Two motor brackets hang side by side in a robot's dry hull, and magnets pull them apart with up to 220 N. Join their feet, and use the same piece to cool the motor drivers on a circuit board below. Datum: the feet's underside, midway between the brackets, with y from one to the other. Each foot has two M4 clinch nuts, at x = ±7.5, y = ±55. The board's posts, 4.2 mm across, stand at x = ±18, y = ±55. The board's bare back is 9 mm below the feet. Between it and your piece goes a thermal pad of 24 x 90 mm, 1.27 mm thick and meant to be squeezed to 1 mm. Nothing else may touch the board. 2,000 a year.

Heat settles the material, as the pull is small. Aluminium 6061 conducts well and comes as flat bar, so the piece is only sawn, drilled and countersunk.

The thickness follows from the gap: 9 mm less 1 mm of squeezed pad leaves 8 mm. The width is 30 mm. It covers the 24 mm pad, and passes between the board's posts with 0.9 mm on each side. The length of 126 mm puts 8 mm of metal beyond each screw's centre.

Four countersunk M4 screws keep their heads out of the 1 mm gap above the board. They sit beyond the pad's ends, so the pad lies on a plain face.

At the countersinks at least 11.6 x 8 mm of section is left, and 220 N there makes 2.4 MPa.

The model, in build123d:

```python
"""Tie bar. Holds the brackets' feet together against the magnets' pull of 220 N, and takes the motor drivers' heat to them.
Drawn upside down: the countersunk face at z = 0 looks down at the board, and the face at z = -8 lies against the feet."""

from build123d import *

GEARMOTOR_Y = 74
TIE_NUTS = [(e * 7.5, 19) for e in (-1, 1)]
TIE_L, TIE_W, TIE_T, TIE_HOLE, TIE_SINK = 126, 30, 8, 4.5, 9.2
DOWN = (Align.CENTER, Align.CENTER, Align.MAX)
TIE_SCREWS = [(x, s * (GEARMOTOR_Y - y)) for s in (-1, 1) for x, y in TIE_NUTS]

with BuildPart() as bar:
    Box(TIE_W, TIE_L, TIE_T, align=DOWN)
    with Locations(TIE_SCREWS):
        CounterSinkHole(TIE_HOLE / 2, TIE_SINK / 2, counter_sink_angle=90)

result = bar.part
```
